The nose of a camera quadcopter holds two forward lamps and roofs the tilting camera between them. Measure x forward from the hull's front wall, y left, and z up from the two screw bosses on which it rests, at (-10.7, ±7) mm, with pilots for 1.7 mm screws; the wall is open above them, 28.6 mm wide and 1.7 high. Each lamp's leads come through that wall at y = ±21, and its 12.4 mm lens with a flange 1 thick, its 12.7 mm press-in reflector, 4 long, and its board of 12 mm go in from behind. Below, the camera head, 24 wide, sweeps a 14.3 mm radius about a level axis at x = 1, z = -16.8; tilting from 5 degrees above level to 90 below, it rises at most 10.9 above that axis. It carries only the lamps, but must take knocks. Yearly need: 100,000.

Both pods, the brow between them and the fixing tab are one ABS moulding, so the lamps stay aligned and two screws hold everything. The tool opens along x, the lamps' own direction, with one slide under the tab.

Each pod is a cone, 19.6 across at the hull and 15.4 at its face, which is raked 10 degrees. From behind, a 12.6 bore runs to a shoulder at x = 12. The lens's flange stops there and the pressed reflector traps it, so neither needs a screw. Three steps, 13.4, 11.4 and 9.4 across, open the front to the light.

The brow's underside is at z = 0, and the camera head tops out at -5.9. At the hull the pods reach 0.6 in over the head's edges, but still clear its corners by 0.8, so the camera turns freely. The brow is hollow, with walls 1.2 thick above and in front and 1.35 below, to avoid a thick lump between the pods. A hollow with upright sides at y = ±11 would leave ABS 4.4 thick between it and each pod's room, which would sink the brow's surface and slow the moulding. So at the hull it reaches y = ±11.7 at its floor and ±16 at its top, with sides that curve round the pods' rooms; straight ones would leave under 0.5. That leaves 1.2 round the rooms there and, as the core tapers, up to 2.6 at x = 7. Just ahead of that, where the bores narrow, a lump about 3 across stays beside each, which the cores from behind do not reach; the surface may still sink a little there. The hollow's floor is flush with the tab's top where they meet; a floor 1.2 thick would lie 0.1 lower, and the tab would catch the core. The tab, 1.2 thick, reaches back through the wall's opening to the bosses.

The part in FreeCAD (millimetres):

```python
"""Nose. The brief's datum, x = 0 and z = 0, lies at x = 60, z = 28.5 here."""

import math
import FreeCAD as App
import Part
from FreeCAD import Vector

WALL = 1.2
THIN = 1.0
DRAFT, FINE_DRAFT = 1.0, 0.6  # walls; bosses and ribs
CLEAR_D = 1.9
FRONT_X = 60
RECESS_Y = 12.6
RECESS_Z = 28.5
POD_Y, POD_Z, POD_R, POD_FACE_X, POD_RAKE = 21, 26.5, 7.7, 76, 10
POD_ROOT = (21.2, 27.9, 9.8)  # y, z, radius
POD_RINGS = [(6.7, 74.2), (5.7, 73.1), (4.7, 72)]  # radius and floor of each step
BROW = [(FRONT_X, 37.3), (66.8, 35.7), (68.9, 34), (70.6, 28.7), (FRONT_X, RECESS_Z)]
LAMP_SEAT_D = 12.6
LENS_X = 71
REFLECTOR_X = 67
NOSE_SCREW = (49.3, 7)


def outline(corners, y):
    """A flat face at y through corners (x, z) or (x, z, radius)."""
    points = [Vector(c[0], y, c[1]) for c in corners]
    ends, arcs = [], []
    for k, corner in enumerate(corners):
        p = points[k]
        if len(corner) == 2:
            ends.append((p, p))
            continue
        radius = corner[2]
        a = (points[k - 1] - p).normalize()
        b = (points[(k + 1) % len(points)] - p).normalize()
        half = a.getAngle(b) / 2
        reach = radius / math.tan(half)
        middle = p + (a + b).normalize() * (radius / math.sin(half) - radius)
        ends.append((p + a * reach, p + b * reach))
        arcs.append((k, Part.Arc(p + a * reach, middle, p + b * reach).toShape()))
    arcs = dict(arcs)
    edges = []
    for k in range(len(corners)):
        if k in arcs:
            edges.append(arcs[k])
        edges.append(Part.LineSegment(ends[k][1], ends[(k + 1) % len(ends)][0]).toShape())
    return Part.Face(Part.Wire(edges))


def shrunk(corners, by):
    """The same corners with every side moved inward."""
    points = [Vector(c[0], c[1], 0) for c in corners]
    turn = math.copysign(1, sum(a.cross(b).z for a, b in zip(points, points[1:] + points[:1])))
    out = []
    for k, corner in enumerate(corners):
        a = (points[k] - points[k - 1]).normalize()
        b = (points[(k + 1) % len(points)] - points[k]).normalize()
        p = points[k] + Vector(-a.y - b.y, a.x + b.x, 0) * (turn * by / (1 + a.dot(b)))
        out.append((p.x, p.y, *(max(r - by * math.copysign(1, turn * a.cross(b).z), 0.4) for r in corner[2:])))
    return out


def both(*points):
    """Each point and its mirror image across the centre line."""
    return [(x, side * y) for x, y in points for side in (1, -1)]


def pad(corners, half):
    """An outline in x and z, drawn to `half` on each side of the centre line."""
    return outline(corners, -half).extrude(Vector(0, 2 * half, 0))


def drafted(half, low, high, wide, narrow):
    """A block drawn from x = `wide` to x = `narrow`, with draft on its sides and floor."""
    taper = abs(narrow - wide) * math.tan(math.radians(DRAFT))
    corners = [(wide, -half), (wide, half), (narrow, half - taper), (narrow, taper - half)]
    points = [Vector(x, y, low) for x, y in corners]
    plan = Part.Face(Part.makePolygon(points + points[:1])).extrude(Vector(0, 0, high - low))
    side = pad([(wide, low), (narrow, low + taper), (narrow, high), (wide, high)], half + 1)
    return plan.common(side)


def peg(at, d, wide, narrow, draft=FINE_DRAFT):
    """A round boss or hole along x, d across at the level `wide`."""
    high = abs(narrow - wide)
    base = Vector(wide, at[0], at[1])
    direction = Vector(1 if narrow > wide else -1, 0, 0)
    if draft:
        return Part.makeCone(d / 2, d / 2 - high * math.tan(math.radians(draft)), high, base, direction)
    return Part.makeCylinder(d / 2, high, base, direction)


def paired(*solids):
    """Features and their twins across the centre line."""
    return [*solids, *(s.mirror(Vector(0, 0, 0), Vector(0, 1, 0)) for s in solids)]


def disc(x, y, z, radius):
    circle = Part.makeCircle(radius)
    turn = App.Rotation(Vector(0, -1, 0), Vector(0, 0, -1), Vector(1, 0, 0))
    circle.Placement = App.Placement(Vector(x, y, z), turn)
    return Part.Wire([circle])


def pod(inset=0.0, start=FRONT_X, end=POD_FACE_X + 2):
    """The left lamp pod: a cone from its root on the hull to its face."""
    def at(x):
        t = (x - FRONT_X) / (POD_FACE_X - FRONT_X)
        y, z, radius = (a + (b - a) * t for a, b in zip(POD_ROOT, (POD_Y, POD_Z, POD_R)))
        return disc(x, y, z, radius - inset)
    return Part.makeLoft([at(start), at(end)], True, True)


def brow(inset=0.0):
    side = shrunk([
        (FRONT_X - 3 * bool(inset), BROW[0][1] + 0.7 * bool(inset)),
        (*BROW[1], 1.5),
        (*BROW[2], 1.5),
        (*BROW[3], 0.8),
        (FRONT_X - 3 * bool(inset), RECESS_Z),
    ], inset)
    return pad(side, POD_Y)


def make_nose():
    lamp = (POD_Y, POD_Z)
    rake = Part.makeBox(9, 80, 40, Vector(0, -40, -20))
    rake.Placement = App.Placement(Vector(POD_FACE_X, 0, POD_Z), App.Rotation(Vector(0, 1, 0), POD_RAKE))
    steps = [peg(lamp, 2 * r, POD_FACE_X + 3, x) for r, x in POD_RINGS]
    seat = peg(lamp, LAMP_SEAT_D, FRONT_X + 1, REFLECTOR_X + 2.6, 0).fuse(
        peg(lamp, LAMP_SEAT_D, REFLECTOR_X + 2.6, LENS_X + THIN, DRAFT))
    nose = brow().fuse(paired(pod().cut(rake))).removeSplitter()
    # The hollow curves round the pods' rooms; its floor is flush with the tab's top
    rounds = paired(peg(POD_ROOT[:2], 2 * POD_ROOT[2] + 0.2, LENS_X, FRONT_X - 4, DRAFT))
    room = drafted(POD_Y, RECESS_Z + WALL + 0.1, 50, FRONT_X - 3, POD_FACE_X).cut(rounds)
    nose = nose.cut(brow(WALL).common(room)).removeSplitter()
    nose = nose.cut(paired(pod(WALL + 0.1, FRONT_X - 1, REFLECTOR_X), seat, *steps)).removeSplitter()
    # The tab roofs the camera's recess and takes the screws
    tab = [
        (NOSE_SCREW[0] - 3, RECESS_Z),
        (FRONT_X, RECESS_Z),
        (FRONT_X, RECESS_Z + WALL + 0.15),
        (NOSE_SCREW[0] - 3, RECESS_Z + WALL),
    ]
    nose = nose.fuse(pad(tab, RECESS_Y).common(drafted(RECESS_Y, 0, 50, FRONT_X, NOSE_SCREW[0] - 4))).removeSplitter()
    holes = [Part.makeCylinder(CLEAR_D / 2, 4, Vector(x, y, RECESS_Z - 1)) for x, y in both(NOSE_SCREW)]
    return nose.cut(holes).removeSplitter()


result = make_nose()
Part.show(result)
```
